Rear wall of an engine bay. Datum: the deck's top on the machine's centre line; x to the right, z up, seen from behind.

- It closes 1,020 mm between two side walls, up to z = 726 mm.
- A cooler's cowl lies against its front. A 4.9 kg fan bolts through it into the cowl: centre (0, 385), ring 458 mm, four M8 bolts on a 500 mm circle at 45°. The cowl locates the fan.
- Three 7 mm leads pass at x = 205, 245 and 285, z = 676, in grommets for 25 mm holes.
- A plate of connectors covers (400, 216). Its fittings need 120 x 240 mm clear. Four 4.8 mm tapping screws sit at ±80 and ±150 mm from that point.
- A parked plug takes two such screws at (378, 446) and (482, 446).
- Rain and engine heat; 25 a year.

Everything here is an opening in a flat wall, so the part is one laser-cut sheet of 2 mm mild steel, 1,020 x 726 mm, welded to the side walls and coated with them. The fan's weight goes through its bolts into the cowl, and the sheet is only clamped between.

Because the cowl locates the fan, this wall must not. The fan opening is 464 mm, 3 mm clear of the ring all round, and the bolt holes are 11 mm for M8.

The connector window is 140 x 270 mm with 10 mm corners. It clears the fittings and leaves sheet for the screws outside it. Pilot holes of 3.8 mm let the tapping screws cut their own thread, so no nuts are needed behind the wall. Three 25 mm holes take the grommets.

CAD program (FreeCAD, mm):

```python
"""Bonnet rear. Here z counts from the ground: the deck's top, the brief's datum, lies at z = 644. The sheet's middle lies on y = 0, and y points forward."""

import math
import FreeCAD as App
import Part
from FreeCAD import Vector


def polar(radius, degrees):
    return radius * math.cos(math.radians(degrees)), radius * math.sin(math.radians(degrees))


CLEAR = {3: 3.4, 4: 4.5, 5: 5.5, 6: 6.6, 8: 9, 10: 11, 12: 13.5, 16: 17.5, 20: 22}
TAPPING_PILOT = 3.8
GROMMET_HOLE = 25
DECK_Z = 640
DECK_T = 4
DECK_TOP = DECK_Z + DECK_T
BONNET_TOP = 1370
BONNET_T = 2
BONNET_PANEL_W = 1020
CORE_Z = 385
FAN_Z, FAN_D, FAN_PCD, FAN_T = DECK_TOP + CORE_Z, 450, 500, 4
FAN_RING, FAN_BOLTS = FAN_D + 2 * FAN_T, [polar(FAN_PCD / 2, 45 + 90 * k) for k in range(4)]
FAN_LEADS = [(285 - 40 * k, 1320) for k in range(3)]  # speed signal, plus and minus
PANEL_X = 400
PANEL_Z = 860
PANEL_SCREWS = [(x, z) for x in (-80, 80) for z in (-150, 150)]
PLUG_SCREWS = [(-52, 0), (52, 0)]
PARKING_AT = (PANEL_X + 30, 1090)  # where the bridging plug waits while a module is plugged in


def slab(x0, x1, z0, z1, thickness, radius=0):
    """An upright plate with its middle on y = 0; a radius rounds its four corners."""
    plate = Part.makeBox(x1 - x0, thickness, z1 - z0, Vector(x0, -thickness / 2, z0))
    if radius:
        corners = [e for e in plate.Edges if e.BoundBox.XLength < 0.01 and e.BoundBox.ZLength < 0.01]
        plate = plate.makeFillet(radius, corners)
    return plate


def holes(spots, diameter):
    """Cutters for holes at spots (x, z), right through the sheet."""
    length = 5 * BONNET_T
    return [Part.makeCylinder(diameter / 2, length, Vector(x, -length / 2, z), Vector(0, 1, 0)) for x, z in spots]


def bonnet_panel():
    return slab(-BONNET_PANEL_W / 2, BONNET_PANEL_W / 2, DECK_TOP, BONNET_TOP, BONNET_T)


cutters = holes([(0, FAN_Z)], FAN_RING + 6)  # the cooler's cowl locates the fan; its ring and bolts pass here with play
cutters += holes([(x, FAN_Z + z) for x, z in FAN_BOLTS], CLEAR[10])
cutters += holes(FAN_LEADS, GROMMET_HOLE)
cutters.append(slab(PANEL_X - 70, PANEL_X + 70, PANEL_Z - 135, PANEL_Z + 135, 5 * BONNET_T, 10))
cutters += holes([(PANEL_X + x, PANEL_Z + z) for x, z in PANEL_SCREWS], TAPPING_PILOT)
cutters += holes([(PARKING_AT[0] + x, PARKING_AT[1]) for x, _ in PLUG_SCREWS], TAPPING_PILOT)

panel = bonnet_panel().cut(cutters)

result = panel
Part.show(result)
```
